This is the shaft that carries and turns a toy robot's arm, 60,000 a year. Along the shoulder axis, measured from the robot's middle, it turns in a nylon bush of 18.75 mm bore from x 46 to 53.2, with a fixed rib at 43.6 and a 19.2 mm hole in the torso's skin further out; inside it a clutch part of 14.7 mm diameter, with two opposite slots 2.6 mm wide cut in to 5.6 mm radius, occupies x 45.9 to 50, and its screw ends at 58.4; the arm has a 2.6 mm cross screw at x 68, and webs that bear 7 mm above the axis at x 67 and 7 mm below at x 72.5. It passes up to 0.12 N m, and must hold 67 N outward at a hand 62 mm below the axis, or 90 N along the arm.

The sideways pull governs: 67 x 62 = 4.2 N m of bending, with the clutch inside the shaft. Acetal, moulded, slides well in nylon and is strong enough.

The hub is 18.5 mm outside and 15 mm inside. A 22.4 mm flange behind the bush stops the arm from being pulled out. Under the bending load the hub also leans on the hole in the torso's skin, which acts as a second bearing.

Beyond the hub an I-beam runs into the arm: 14 mm high, with a 2.6 mm web and chords of 8 x 2 mm. Its modulus is about 197 mm³, so the root sees 21 MPa, and the direct pull adds 1 MPa. The upper chord ends at x 68.5 and the lower at 74, each just past the web that bears on it.

Two keys 2.3 mm wide in the bore take the clutch's torque. A slide pin forms the eye for the cross screw.

The part in build123d (millimetres):

```python
"""Shoulder boss. z along the shoulder axis, x down the arm. The clutch cam lies in its bore and drives two keys; an I-beam reaches into the arm."""

import math
from build123d import *

SIDES = (1, -1)  # the two keys, toward -y and +y
SHELL_SCREW = dict(d=2.6, length=10, pilot=2.05, clear=3.0, boss=5.4, bore=5.6)
SHOULDER_SERVO_X = 41
DOG_W = 2.4
DOG_R = 6
DOG_FROM = 5.3
BOSS_D = 18.5
BOSS_BORE, BOSS_FROM, BOSS_TO, BOSS_FLANGE_D, BOSS_FLANGE_T = 15, 43.8, 61.4, 22.4, 2
BLADE_T, BLADE_W, BLADE_EYE_R, BLADE_SCREW_X = 2.6, 14, 3.2, 68
CHORD_W, CHORD_T, CHORD_ENDS = 8, 2, {1: 68.5, -1: 74}  # an upper and a lower chord make the blade an I-beam
LEAD_IN = 0.6


def slope(degrees):
    return math.tan(math.radians(degrees))


def rib(x0, x1, z0, z1, tip, root, draft=0.6):
    """A wall along y, at size on its tip and thicker toward its root."""
    w, h, length = abs(x1 - x0), abs(z1 - z0), abs(root - tip)
    grow = length * slope(draft)
    wedge = Solid.make_wedge(w, length, h, -grow, -grow, w + grow, h + grow).moved(Pos(-w / 2, 0, -h / 2))
    return wedge.moved(Pos((x0 + x1) / 2, tip, (z0 + z1) / 2) * Rot(0, 0, 0 if root > tip else 180))


def lathe(*points):
    """A body of revolution about z from its section (r, z); a list of points among them is a smooth curve."""
    with BuildPart() as turned:
        with BuildSketch(Plane.XZ):
            with BuildLine():
                runs = [p if isinstance(p, list) else [p] for p in points]
                for run, following in zip(runs, [*runs[1:], runs[0]]):
                    if len(run) > 1:
                        ThreePointArc(*run) if len(run) == 3 else Spline(*run)
                    Line(run[-1], following[0])
            make_face()
        revolve(axis=Axis.Z)
    return turned.part


r, bore, flange, keys_from = BOSS_D / 2, BOSS_BORE / 2, BOSS_FROM + BOSS_FLANGE_T, SHOULDER_SERVO_X + DOG_FROM
chord = BLADE_W / 2 - CHORD_T / 2
with BuildPart() as blade:
    with BuildSketch(Plane.XZ):
        with Locations((0, BLADE_SCREW_X)):
            Circle(BLADE_EYE_R)
        Polygon((-chord, BOSS_TO), (chord, BOSS_TO), (chord, CHORD_ENDS[-1] - 1), (0, BLADE_SCREW_X + 2), (-chord, CHORD_ENDS[1] - 1), align=None)
        with Locations((0, BLADE_SCREW_X)):
            Circle(SHELL_SCREW["clear"] / 2, mode=Mode.SUBTRACT)
    extrude(amount=BLADE_T, both=True)
    add(rib(-BLADE_W, BLADE_W, 0.06 - BLADE_T / 2, BLADE_T / 2 - 0.06, 0, 14, 0.55).moved(Pos(0, 0, CHORD_ENDS[-1]) * Rot(-90, 0, 0)), mode=Mode.INTERSECT)
    for up, end in CHORD_ENDS.items():
        with BuildSketch(Plane.XY.offset(BOSS_TO)):
            with Locations((-up * chord, 0)):
                Rectangle(CHORD_T, CHORD_W)
        extrude(amount=end - BOSS_TO, taper=0.55)
        chamfer([edge for edge in blade.edges() if abs(edge.center().Z - end) < 0.01 and abs(edge.center().X + up * chord) < CHORD_T / 2 and edge.geom_type == GeomType.LINE], 0.4)
with BuildPart() as hub:
    add(lathe((bore + 0.4, BOSS_FROM), (BOSS_FLANGE_D / 2 - LEAD_IN, BOSS_FROM), (BOSS_FLANGE_D / 2, BOSS_FROM + LEAD_IN), (BOSS_FLANGE_D / 2, flange), (r, flange),
              (r - 0.14, BOSS_TO - 0.5), (r - 0.6, BOSS_TO), (0, BOSS_TO), (0, BOSS_TO - 2), (bore - 0.14, BOSS_TO - 2), (bore, BOSS_FROM + 0.4)))
    add([rib(-DOG_W / 2 + 0.05, DOG_W / 2 - 0.05, s * DOG_R, s * (bore + 0.5), 0, BOSS_TO - 1 - keys_from).moved(Pos(0, 0, keys_from) * Rot(90, 0, 0)) for s in SIDES])
    add(blade.part)

result = hub.part
```
